Each motorised digit of a prosthetic hand is pulled by a nut on an M4 x 0.7 steel screw. A hand has five, so 100 a year are needed. In a finger, measured back from the knuckle axis, the screw's thread runs from 19 to 39.7 mm. A hexagonal guide of 7.1 mm across flats, from 13 to 19.5 mm, keeps the nut from turning. The nut ends in a joint for a link 1.5 mm thick on a 2 mm pin. That pin travels from 0.1 mm, with the finger open, to 16.1 mm, closed. When the drive is zeroed, the nut runs 0.6 mm further forward, onto a stop. Fingers pull with 115 N; the thumb's stronger drive puts 330 N and 0.12 N m on the same nut. It runs greased and unsealed.

The nut has to slide, resist turning and carry a pin joint, all in very little width. Free-cutting brass hexagon bar, 7 mm across flats, already has the guiding shape and runs well on a steel screw. Each piece is sawn off, faced, tapped, slotted and reamed.

Its length of 26 mm comes from the travel. With the finger open the tail still reaches through the guide and holds nearly 4 mm of screw, over five turns. On its stop it holds 3.2 mm, about four and a half turns. With the finger closed the nose has only just drawn back into the guide. A nut 5 mm shorter would run off the screw.

The thread runs right through to the fork, because the closed position needs about 20 mm of room for the screw. The fork's slot is 1.7 mm wide for the 1.5 mm link. The pin is pressed into both cheeks, and at 330 N it bears on the brass with under 40 MPa. Both ends are chamfered so that they enter the guide cleanly.

The part in FreeCAD (millimetres):

```python
"""Drive nut. From hexagon bar. The origin lies on the link pin's axis, and Z runs along the screw toward the fork. In a finger the greased guide takes the screw's torque after 1.5 degrees, before the link's pins have used up their 3.5, so the link is never twisted."""

import math
import FreeCAD as App
import Part
from FreeCAD import Vector

NUT_FLATS, NUT_LENGTH, NUT_NOSE, NUT_THREAD, NUT_FORK = 7, 26, 2.5, 21, (1.7, 5.6)
LEAD_SCREW = (4, 0.7, 20.5)
PIN = 2
TIGHT = 0.02
Y, Z = Vector(0, 1, 0), Vector(0, 0, 1)


def spin(profile):
    """A profile of (radius, z) revolved about Z."""
    points = [Vector(r, 0, z) for r, z in profile]
    face = Part.Face(Part.makePolygon(points + points[:1]))
    return face.revolve(Vector(0, 0, 0), Z, 360)


NUT_BACK, NUT_FACE_R, NUT_CHAMFER = NUT_NOSE - NUT_LENGTH, NUT_FLATS / 2 - 0.4, 1.2
NUT_PROFILE = [(0, NUT_BACK), (NUT_FACE_R, NUT_BACK), (NUT_FACE_R + NUT_CHAMFER, NUT_BACK + NUT_CHAMFER), (NUT_FACE_R + NUT_CHAMFER, NUT_NOSE - NUT_CHAMFER), (NUT_FACE_R, NUT_NOSE), (0, NUT_NOSE)]

# Hexagon bar with turned ends
corner_r = NUT_FLATS / 2 / math.cos(math.radians(30))
corners = [Vector(corner_r * math.cos(math.radians(60 * k)), corner_r * math.sin(math.radians(60 * k)), NUT_BACK) for k in range(6)]
bar = Part.Face(Part.makePolygon(corners + corners[:1])).extrude(Z * NUT_LENGTH)
nut = bar.common(spin(NUT_PROFILE))

# Fork slot
fork = Part.makeBox(2 * NUT_FLATS, NUT_FORK[0], NUT_FORK[1] + 1, Vector(-NUT_FLATS, -NUT_FORK[0] / 2, NUT_NOSE - NUT_FORK[1]))
nut = nut.cut(fork)

# Tapped bore: 90 degree mouth, thread at full diameter, then the core drill's end
thread_d, pitch = LEAD_SCREW[0], LEAD_SCREW[1]
core = thread_d - pitch
mouth = thread_d + 0.6
thread_end = NUT_BACK + NUT_THREAD
core_end = thread_end + 1.6 * pitch
NUT_BORE = spin([
    (0, NUT_BACK),
    (mouth / 2, NUT_BACK),
    (thread_d / 2, NUT_BACK + (mouth - thread_d) / 2),
    (thread_d / 2, thread_end),
    (core / 2, thread_end),
    (core / 2, core_end),
    (0, core_end + 0.3 * core),
])
nut = nut.cut(NUT_BORE)

# Reamed hole for the link pin, right through
NUT_HOLE = Part.makeCylinder((PIN - TIGHT) / 2, NUT_FLATS + 1, Vector(0, NUT_FLATS / 2 + 0.5, 0), -Y)
nut = nut.cut(NUT_HOLE)

result = nut.removeSplitter()
Part.show(result)
```
